This cover shuts the wiring hatch in the left side of a cast machine head. Electricians take it off for access, with the three leads unplugged but everything else left tight.

Datum: the seam with the front cover, and the block's underside. The side face runs back 385 mm and up 284 mm. The hatch spans 21 to 291 mm back and 34 to 252 mm up. M4 threads are at 9, 156 and 304 mm back and 10, 143 and 275 mm up, except at 156/143, which falls in the hatch.

Three lead sockets sit on the casting 333 mm back, with rims of 36, 24 and 24 mm at heights 80, 144 and 200 mm. Two M8 hexagon bolts that hold a belt's tension stand 351 mm back, at heights 28 and 259 mm. A foam seal, squeezed to 1.3 mm, lies under the cover. Dusty room, wiped daily; 60 a year.

Removal without disturbing sockets or belt bolts decides the holes. Each one must pass over what stands in it. The sockets get 38, 26 and 26 mm, which is 1 mm clear around each rim. The bolt heads are 15 mm over their corners and get 18 mm.

The rest is a flat plate, 384 × 282.5 mm, so it lies 1 mm inside the block's rear and lower edges and 0.5 mm below its top. It is 2 mm 5052 aluminium, laser-cut and painted. No edge is folded: eight screws around the hatch, at most 148 mm apart, hold it against soft foam. The longest free stretch, along the hatch's top and bottom, has a screw at its middle.

Screw holes are 4.5 mm, which takes up the casting's drilling tolerance. Corners have a 2 mm radius so that they do not cut hands.

The part in build123d (millimetres):

```python
"""Left cover."""

import math
from build123d import *

BODY_REAR = 86
BODY_Z = 79
BODY_TOP = 363
SHEET_T, BEND_R, SEAM_Y = 2, 2, -299
SCREW_ROWS = (89, 222, 354)
SIDE_SCREWS = [(y, z) for y in (-290, -143, 5) for z in SCREW_ROWS if y != -143 or z != SCREW_ROWS[1]]
ROD_ZS = (107, 338)
ROD_LOCK_Y = 52
ROD_LOCK_ROOM = 18
ENTRY_Y, ENTRIES = 34, [(32, 159), (20, 223), (20, 279)]  # M32 and M20 x 1.5 cable entries in the left side
CLEAR = {3: 3.4, 4: 4.5, 5: 5.5, 6: 6.6, 8: 9, 10: 11, 12: 13.5}
DOWN = (Align.CENTER, Align.CENTER, Align.MAX)
Z = Vector(0, 0, 1)


def facing(point, out):
    """A place on a face, with z along the face's outward normal."""
    return Location(Plane(point, z_dir=out))


def drill(points, out, d, depth, point=None):
    """Holes that go in from these points; a blind one ends in a drill's point of that angle."""
    with Locations(*[facing(p, out) for p in points]):
        Cylinder(d / 2, depth, align=DOWN, mode=Mode.SUBTRACT)
        if point:
            with Locations((0, 0, -depth)):
                Cone(0, d / 2, d / 2 / math.tan(math.radians(point / 2)), align=DOWN, mode=Mode.SUBTRACT)


def oblong(y0, y1, z0, z1):
    return [(y0, z0), (y1, z0), (y1, z1), (y0, z1)]


def side_cover_outline():
    """x runs back and y up, from the machine head's own origin: the seam is at x = -299 and the block's underside at y = 79. The cover's outer face is z = 0."""
    with BuildSketch() as outline:
        Polygon(*oblong(SEAM_Y, BODY_REAR - 1, BODY_Z + 1, BODY_TOP - 0.5), align=None)
        fillet(outline.vertices(), BEND_R)
        with Locations(*SIDE_SCREWS):
            Circle(CLEAR[4] / 2, mode=Mode.SUBTRACT)
        with Locations(*[(ROD_LOCK_Y, z) for z in ROD_ZS]):  # the cover comes off over the bolts that hold the belt's tension
            Circle(ROD_LOCK_ROOM / 2, mode=Mode.SUBTRACT)
    return outline.sketch


with BuildPart() as cover:
    extrude(side_cover_outline(), SHEET_T)
    for d, z in ENTRIES:
        drill([(ENTRY_Y, z, SHEET_T)], Z, d + 6, SHEET_T)

result = cover.part
```
